Design the pressing lever of a filament feeder. It holds an idler against a driven wheel, and a thumb opens it to free the filament. Datum: the wheel's axis; z = 0 is the feeder's mounting face.

- Pivot: a 5 mm bush at (15.5, -15.5), with z = 4 to 16.2 free between its end faces.
- Idler: a ball bearing 3 x 10 x 4 mm at (12.25, 0), z = 9 to 13, held by an M3 screw from above. Only its inner ring may touch the lever.
- Spring: 7 mm across, axis x = -12.5, z = 11, its end at y = -14. It pushes toward -y with 34 N, and 48 N when open.
- The 1.75 mm filament runs along y at x = 6.4, z = 11, and crosses the lever. They must never touch, through 5° of opening.
- A tube lug stands below y = -22; the feeder's base ends at x = -21, and the thumb needs a hold beyond it.
- Yearly number: 500.

Spring and idler set the shape: an L that turns about its corner. The spring acts 28 mm from the pivot and the idler 15.5 mm, so 34 N becomes 34 × 28 / 15.5 = 61 N on the filament.

The lever is milled from 6061-T6, 11.8 mm thick, which leaves 0.2 mm free at each end of the bush. Its arm is 8 mm deep and runs on to x = -28, giving the thumb 7 mm beyond the base.

The filament passes through a 3.6 mm hole in the arm. Opening by 5° shifts that hole sideways by 0.4 mm at most, against 0.9 mm of room. Across this hole the open spring causes 48 × 18.9 / 87 = 10 MPa.

Under the idler the lever is cut down to z = 8.5. A 5 mm boss, 0.5 mm high and tapped M3, carries the inner ring alone. A pocket 2 mm deep keeps the spring in place.

CAD program (OpenSCAD, mm):

```openscad
// Feeder lever.

$fn = 96;
eps = 0.01;

LEAD_IN = 0.3;
MOTOR_HOLES = 31;
FILAMENT_D = 1.75;
FEEDER_W = 42;
FEED_WHEEL_D = 11;
FEED_Z = 11;
IDLER_D = 10;
IDLER_W = 4;
FEED_X = (FEED_WHEEL_D + FILAMENT_D) / 2;
IDLER_X = FEED_X + (FILAMENT_D + IDLER_D) / 2;
PIVOT = [MOTOR_HOLES / 2, -MOTOR_HOLES / 2];
LEVER_Z = [4.2, 16];
LEVER_STEP = 8.5;
LEVER_ARM = [-20, -12];
LEVER_TIP = -28;
LEVER_R = 5;
BUSH_D = 5;
SPRING_X = -12.5;
SPRING_D = 7;
SPRING_SEAT = 2;
SPRING_POCKET = SPRING_D + 0.5;
INLET_D = 3.6;  // the lever never touches the filament, pressed or not

LEVER_SHELF = -9.5;
LEVER_HEAD = 4;
IDLER_SEAT = 5;

bottom = LEVER_Z[0];
top = LEVER_Z[1];
seat = FEED_Z - IDLER_W / 2;

// Rounds every corner, outer and inner.
module rounded(r) {
    offset(r = -r) offset(delta = r)
        offset(r = r) offset(delta = -r)
            children();
}

// A hole down from the origin, with an optional lead-in at its mouth.
module hole(d, depth, lead_in = 0) {
    translate([0, 0, -depth])
        cylinder(d = d, h = depth + eps);
    if (lead_in > 0)
        translate([0, 0, -lead_in])
            cylinder(r1 = d / 2, r2 = d / 2 + lead_in + eps, h = lead_in + eps);
}

module block(x, y, z) {
    translate([x[0], y[0], z[0]])
        cube([x[1] - x[0], y[1] - y[0], z[1] - z[0]]);
}

module lever_outline() {
    low = LEVER_ARM[0];
    high = LEVER_ARM[1];
    rounded(2)
        polygon([
            [LEVER_TIP, low],
            [PIVOT[0] + LEVER_R, low],
            [PIVOT[0] + LEVER_R, -10],
            [IDLER_X + LEVER_HEAD, LEVER_HEAD],
            [IDLER_X - LEVER_HEAD, LEVER_HEAD],
            [IDLER_X - LEVER_HEAD, high],
            [LEVER_TIP, high]
        ]);
}

difference() {
    union() {
        difference() {
            translate([0, 0, bottom])
                linear_extrude(height = top - bottom)
                    lever_outline();
            block([0, FEEDER_W], [LEVER_SHELF, FEEDER_W], [LEVER_STEP, top + eps]);
        }
        translate([IDLER_X, 0, LEVER_STEP - eps])
            cylinder(d = IDLER_SEAT, h = seat - LEVER_STEP + eps);
    }
    translate([IDLER_X, 0, seat])
        hole(3, seat);
    translate([PIVOT[0], PIVOT[1], top])
        hole(BUSH_D, top, LEAD_IN);
    translate([FEED_X, LEVER_ARM[0], FEED_Z])
        rotate([90, 0, 0])
            hole(INLET_D, LEVER_SHELF - LEVER_ARM[0]);
    translate([SPRING_X, LEVER_ARM[1], FEED_Z])
        rotate([-90, 0, 0])
            hole(SPRING_POCKET, SPRING_SEAT);
}
```
